A pool robot's debris basket has a foam filter on each side, and the owner must be able to take it out and wash it. Design what holds the foam on the two short sides. Measure from the middle of the side, depth from the foam's pressed face outward.
- Recess: 129.2 mm wide, 3.5 mm deep, between two flanges 137 mm apart.
- The foam behind it is 5 mm thick and must be pressed to 3 mm. It rests on the basket's bars, which are 6 mm wide: one upright and one level, crossing in the middle.
- Each flange has two slots, 12.6 mm wide, at ±32.35 mm, open from depth −0.2 to 1.7 mm.
- The basket lid's hook, 28 mm wide, reaches 2 mm inward and 4.7 mm down under the middle of the upper flange.
- The basket lifts out through an opening that clears each short side by 2.6 mm.
- No tools, wet hands, chlorinated water.
- 80,000 a year.

The foam pushes back over the whole face, so the holder has to be stiff while two small springs in it flex. Glass-filled polypropylene does both and stands pool water.

It is a flat frame, 128.6 × 136.5 mm and 3.5 mm thick, flush with the basket but for two thumb lugs. Its bars lie over the basket's own, so the foam is pinched between them and the flow loses little further area; about 73 % of the frame is open.

Two tabs, 12 × 1.6 mm, hook into the upper flange's slots, and the frame then swings shut. At the bottom two barbs snap into the other slots. Each sits on a strip 48 mm long and 1.2 mm thick, cut free by a slit. No thumb can press back a plain strip: the lower flange covers it, and its slots are only 1.9 mm wide, so the owner would need a tool to open the frame. Each strip therefore has a lug on its front, over the barb, 12 mm wide, 1 mm thick and standing out 2 mm, which a thumb pushes up. The lug is a little thinner than the strip, so that it leaves the mould with it. It passes the opening above the basket with 0.6 mm to spare, so the basket has to go in straight: a lug that lands on the opening's rim is pushed up too, and can free its barb. Tabs and barbs reach about 1.3 mm into the flanges.

A pocket in the middle of the top edge, 30 mm wide and 2.3 mm deep, makes room for the lid's hook. The frame is moulded flat.

The model, in CadQuery:

```python
"""Short frame."""

import math
import cadquery as cq

SIDES = (-1, 1)
BASKET = (147, 242, 141)
BASKET_WALL = 2
MESH = 0.3
MULLION = 6
HOOK_HALF = 14
HOOK_BARB = 2
FOAM_PRESSED, FRAME_THICK, FRAME_RAIL, TAB, TAB_REACH, FRAME_SPRING = 3, 3.5, 8, (12, 1.6), 1.5, (48, 1.2)
RECESS = MESH + FOAM_PRESSED + FRAME_THICK
LUG = (1, 2)  # its thickness, and how far it stands out


def slope(length, degrees):
    return abs(length) * math.tan(math.radians(degrees))


def block(length, half, root, tip, corner, draft=1.0):
    """A drafted block that has these sizes at its tip and grows toward its root."""
    more = slope(tip - root, draft)
    small = cq.Sketch().rect(length, 2 * half).vertices().fillet(corner).reset()
    large = cq.Sketch().rect(length + 2 * more, 2 * (half + more)).vertices().fillet(corner + more).reset()
    return (
        cq.Workplane("XY")
        .placeSketch(small.moved(cq.Location((0, 0, tip))), large.moved(cq.Location((0, 0, root))))
        .loft(ruled=True)
    )


def put(shape, places):
    """A feature at each of the places."""
    return cq.Workplane("XY").pushPoints(places).eachpoint(lambda loc: shape.val().moved(loc))


def basket_faces():
    """The four sides as (turn, distance from the middle, half the width of the recess)."""
    a, b = BASKET[0] / 2 - RECESS, BASKET[1] / 2 - RECESS
    return [(0, a, b - BASKET_WALL), (90, b, a - BASKET_WALL), (180, a, b - BASKET_WALL), (270, b, a - BASKET_WALL)]


def windows(half):
    """Two rows of windows in one side: their places, width and height."""
    count = round(half / 29)
    wide, high = (2 * half - MULLION) / count, (BASKET[2] - 2 * BASKET_WALL - MULLION) / 2
    return [((k - (count - 1) / 2) * wide, row * high / 2) for k in range(count) for row in SIDES], wide - MULLION, high - MULLION


def frame_sizes(side):
    """Half its width and half its height."""
    return basket_faces()[side][2] - 0.4, BASKET[2] / 2 - BASKET_WALL - 0.25


side = 1

half, (a, b), (length, thick) = basket_faces()[side][2], frame_sizes(side), FRAME_SPRING
places, wide, high = windows(half)
opening = block(wide, (high - FRAME_RAIL + MULLION) / 2, FRAME_THICK, 0, 3)
clips = [(s * half / 2, 0) for s in SIDES]

frame = cq.Workplane("XY").rect(2 * a, 2 * b).extrude(FRAME_THICK, taper=1)
frame = frame.cut(put(opening, [(x, y - math.copysign((FRAME_RAIL - MULLION) / 2, y)) for x, y in places]))
frame = frame.cut(put(block(length, 1, FRAME_THICK, 0, 0.9), [(x, thick + 1 - b) for x, _ in clips]))

tab = cq.Workplane("XY", origin=(0, b - 1, 0)).box(TAB[0], TAB_REACH + 1, TAB[1], centered=(True, False, False))
frame = frame.union(put(tab, clips))

barb = [(0.5 - b, 0), (-b, 0), (-b - TAB_REACH, TAB[1] - 0.3), (-b - TAB_REACH, TAB[1]), (0.5 - b, TAB[1])]
frame = frame.union(put(cq.Workplane("YZ").polyline(barb).close().extrude(TAB[0] / 2, both=True), clips))

lug = (
    cq.Workplane("XY", origin=(0, thick / 2 - b, FRAME_THICK - 1))
    .rect(TAB[0], LUG[0])
    .extrude(LUG[1] + 1, taper=1)
)
frame = frame.union(put(lug, clips))  # a thumb pushes it up to free the barb

hook = (
    cq.Workplane("XY", origin=(0, b - 5, FRAME_THICK - HOOK_BARB - 0.3))
    .box(2 * (HOOK_HALF + 1), 6, HOOK_BARB + 0.3, centered=(True, False, False))
)
frame = frame.cut(hook)  # for the lid's hook

result = frame
```
